In the fork of a telescope mount, a straight beam and two parallel arms lie in one plane, all 60 mm deep and 50 mm wide. On each side a member is needed that runs at 45° from the beam's end to the arm, 160 mm further out and 160 mm further forward on the centre lines. The arm's tip carries 160 N square to that plane, 357 mm ahead of the beam. On one side a post also stands on the member and is pushed back by 1,000 N, 44 mm above its top face. Sag matters more than strength, as the cameras resolve 36″. Eight are needed a year, for use outdoors.

A load on the arm's tip both bends and twists this member, because the tip lies ahead of it and to one side. Closed box section suits that: a channel of the same size and wall would be more than two hundred times softer in twist.

The section is 50 × 60 × 3 mm in S235, the same outline as its neighbours, so the corners meet edge to edge and can be welded all round. Even if both loads bent it fully, 58 + 74 N m over a section modulus of 10.8 cm³ gives 12 MPa. The post's push also bends it in the fork's plane, over a lever of 160 mm at most: 160 N m on 9.7 cm³ adds 17 MPa. At some 30 MPa in all, strength is ample, and the steel is there for stiffness.

The tip's 160 N bends the member by 28″ and twists it by 31″, which together tilt the arm by 42″, a little more than the cameras resolve. An exposure of minutes is not blurred by that: as the fork follows the sky at 15° an hour, the tilt changes by 11″ an hour at most. Over a night it does shift the aim, so the pointing software must correct for it.

Each end is sawn at 22.5°, half the bend, so that both tubes in a joint show the same face. The ends lean opposite ways, and the centre line is 226 mm long. One piece serves either side when turned round. It is painted with the fork.

CAD program (CadQuery, mm):

```python
"""Fork diagonal."""

from math import cos, radians, tan
import cadquery as cq


def cosd(angle):
    return cos(radians(angle))


def tand(angle):
    return tan(radians(angle))


ARM_W, ARM_H, ARM_WALL, ARM_R, ARM_X, ARM_BEND = 50, 60, 3, 2, 270, 45
BEAM_HALF = 110

ARM_TUBE = (ARM_W, ARM_H, ARM_WALL, ARM_R)
HALF_BEND = ARM_BEND / 2
TUBES = {
    "Fork diagonal": (ARM_TUBE, (ARM_X - BEAM_HALF) / cosd(ARM_BEND), -HALF_BEND, HALF_BEND),
}


def tube(name):
    """A sawn length of box section."""
    (w, h, wall, r), length, start, end = TUBES[name]
    section = cq.Workplane("YZ", origin=(-h, 0, 0))
    outside = section.rect(w, h).extrude(length + 2 * h).edges("|X").fillet(r)
    bore = section.rect(w - 2 * wall, h - 2 * wall).extrude(length + 2 * h)
    mitred = (
        cq.Workplane("XY")
        .polyline([
            (-w * tand(start), -w),
            (length - w * tand(end), -w),
            (length + w * tand(end), w),
            (w * tand(start), w),
        ])
        .close()
        .extrude(h, both=True)
    )
    return outside.cut(bore).intersect(mitred)


result = tube("Fork diagonal")
```
